Under the seven rollers of a pallet vehicle, a floor has to close the deck and carry its finger guards. Take the deck's centre as datum, at the level where the floor rests on two lengthwise tubes. Each tube is 40 mm wide, 557.1 mm to the side, with M5 rivet nuts at 0 and 500 mm fore and aft, whose heads hold the floor 1 mm above the tube. The side panels' inner faces stand 578.1 mm to the side. The rollers are 108 mm across, 164.7 mm apart, with their axes 59 mm up. Six guard bars, 48.7 mm wide with 12 mm feet on both sides, stand midway between the rollers, and a smaller bar stands outside each end roller. Two of the bars hold an 18 mm photocell, 100 mm forward of centre, whose lead drops through the floor. An upright wall closes each end at 583.1 mm, held by four M4 screws 20 mm down, 82.35 and 411.75 mm to each side of the middle. The floor carries no pallet, only the bars and a hand that presses on them. Low mass counts.

With so little load, the sheet can be thin if something else gives it stiffness. It is 0.91 mm aluminium 5052. The bars are spot welded on and run from end to end, so they stiffen it lengthwise. Across the vehicle the stiffness comes from the two ends, which are folded down by 40 mm and also take the screws of the end walls. These folds are 1,068 mm wide and drop between the tubes, while the flat part is 1,155 mm wide and rests on them.

The top lies 4.1 mm below the rollers. Under the six bars the sheet does nothing, so 18 windows of 350 x 40 mm are cut there, between the bars' feet. They save about 0.6 kg, and the photocells' leads pass through two of them. All holes are laser cut before bending, and the floor is powder coated after the bars are on.

The model, in FreeCAD:

```python
"""Deck plate."""

import FreeCAD as App
import Part
from FreeCAD import Vector

SIDE = 580
REAR_FACE = -700
CABINET_FACE = 460
SKIN = 1.9
PLAY = 1.2  # between the end walls and the side panels' flanges
M4_HOLE = 4.5
M5_HOLE = 6
RIVET_HEAD = 1
ROLLERS = 7
PITCH = 12.7
CHAIN_SLACK = 0.4  # the rollers stand this much closer than 13 pitches of the chains that join each to the next, so that a chain's slack run sags by 4% of its span
ROLLER_PITCH = 13 * PITCH - CHAIN_SLACK
ROLLER_Y = [(k - ROLLERS // 2) * ROLLER_PITCH for k in range(ROLLERS)]
DECK_T, DECK_SCREW, DECK_LIP, DECK_BEND = 0.91, 500, 40, 1
INFILL_Y = [y + ROLLER_PITCH / 2 for y in ROLLER_Y[:-1]]
DECK_WINDOW, DECK_WINDOW_PITCH = (350, 40), 375  # under the bars
TUBE = 40
SILL_Y = SIDE - SKIN - RIVET_HEAD - TUBE / 2
SPAN = 2 * SILL_Y - TUBE
X, Z = Vector(1, 0, 0), Vector(0, 0, 1)


def block(x, y, bottom, top):
    """A box that reaches x and y to each side of the z axis."""
    return Part.makeBox(2 * x, 2 * y, top - bottom, Vector(-x, -y, bottom))


def hood(x, y, bottom, top, r):
    """A block whose two top edges along y are rounded."""
    body = block(x, y, bottom, top)
    edges = [e for e in body.Edges if e.CenterOfMass.z > top - 1e-4 and abs(e.CenterOfMass.x) > x - 1e-4]
    return body.makeFillet(r, edges)


def piercing(points, d, axis, depth=8):
    """Cutters for holes along axis through the sheet that lies at each point."""
    return [Part.makeCylinder(d / 2, 2 * depth, p - axis * depth, axis) for p in points]


SIDES = (-1, 1)

DECK_SCREWS = [Vector(x, side * SILL_Y, 0) for x in (-DECK_SCREW, 0, DECK_SCREW) for side in SIDES]
GUARD_SCREWS = [(k * ROLLER_PITCH, -DECK_LIP / 2) for k in (-2.5, -0.5, 0.5, 2.5)]

half = (CABINET_FACE - REAR_FACE) / 2 + SKIN + PLAY

# bent sheet with a lip at each end
width = SPAN / 2 - 3
deck = hood(half, width, -DECK_LIP, DECK_T, DECK_BEND + DECK_T)
deck = deck.cut(hood(half - DECK_T, width + 1, -DECK_LIP - 1, 0, DECK_BEND))

# flat sheet that reaches over the sills
sheet = block(half - DECK_T - DECK_BEND - 2, SIDE - SKIN - 0.5, 0, DECK_T)
deck = deck.fuse(sheet).removeSplitter()

# windows
window = block(DECK_WINDOW[0] / 2, DECK_WINDOW[1] / 2, -8, 8)
window = window.makeFillet(8, [e for e in window.Edges if abs(e.CenterOfMass.z) < 1e-4])
cutters = [window.translated(Vector(k * DECK_WINDOW_PITCH, y, 0)) for k in (-1, 0, 1) for y in INFILL_Y]

# screw holes
cutters += piercing(DECK_SCREWS, M5_HOLE, Z)
cutters += piercing([Vector(end * half, y, z) for end in SIDES for y, z in GUARD_SCREWS], M4_HOLE, X)

result = deck.cut(cutters)
Part.show(result)
```
